This pin joins a cam roller, two links and a forked rocker in a breaker's closing mechanism.

Datum: the roller's mid-plane. All bores are 12 mm.
- Roller on a needle bearing without inner ring, 10 mm long, in the middle.
- Two links, from 6.5 to 12.5 mm either side.
- Two rocker eyes, from 13 to 19 mm either side; they turn on the pin.
- On the left a 3 mm safety hook swings from 19.2 to 22.2 mm. As the breaker opens, the pin's end must lift it with a round face of 8 mm radius.
- The cam pushes the roller with about 3 kN, 10,000 times.
- It must come apart for service from the right.
- 1500 a year.

Needles run directly on the pin, so it needs a hard, ground surface over a tough core: 16MnCr5, turned, case-hardened and ground centreless. It is ground to 11.97 mm, a little looser than for needles alone, because the rocker eyes turn on it too.

The head does two jobs. It keeps the pin from moving right, and at 16 mm diameter and 3 mm thickness it is the round face that lifts the hook. A groove under it lets the grinding wheel run out. At the other end a circlip groove starts just past the rocker's eye, and the clip comes off for service.

The roller loads the middle and the links hold beside it: 1.5 kN x 7 mm = 10.5 N m, or 62 MPa in a 12 mm pin. Overall length is 44.5 mm.

The part in FreeCAD (millimetres):

```python
"""Rocker pin."""

import FreeCAD as App
import Part
from FreeCAD import Vector

END_PLAY = 0.1
SIDE_PLAY = 0.5
CIRCLIPS = {12: (11.5, 1, 1.8), 16: (15.2, 1, 2.2), 18: (17, 1.2, 2.4), 25: (23.9, 1.2, 3)}  # DIN 471: groove, thickness, width
PIN_D = 12
LEVER_T = 12
LINK_T = 6
LINK_X = LEVER_T / 2 + SIDE_PLAY
GRIP = 2 * (LINK_X + LINK_T)
ROCKER_GRIP = GRIP + 2 * (SIDE_PLAY + LINK_T)
ROCKER_PIN_D = PIN_D - 0.03


def turned(*profile):
    """Revolves a profile in (radius, z)."""
    points = [Vector(r, 0, z) for r, z in profile]
    face = Part.Face(Part.makePolygon(points + points[:1]))
    return face.revolve(Vector(0, 0, 0), Vector(0, 0, 1), 360)


def grooved_shaft(diameter, start, end, *clips):
    """Turns a shaft, with a DIN 471 groove for the ring that lies above each z."""
    groove, thick, _ = CIRCLIPS[round(diameter)]
    radius = diameter / 2
    grooves = [p for z in clips for p in ((radius, z - 0.05), (groove / 2, z - 0.05), (groove / 2, z + thick + 0.05), (radius, z + thick + 0.05))]
    return turned((0, start), (radius - 0.5, start), (radius, start + 0.5), *grooves, (radius, end - 0.5), (radius - 0.5, end), (0, end))


grip = ROCKER_GRIP
d = ROCKER_PIN_D

under, head = -grip / 2, round(d) / 2 + 2
pin = grooved_shaft(d, under - 2, grip / 2 + 3.5, under + 0.05, grip / 2 + END_PLAY)
pin = pin.fuse(turned((0, under - 3), (head - 0.5, under - 3), (head, under - 2.5), (head, under), (0, under)))

result = pin.removeSplitter()
Part.show(result)
```
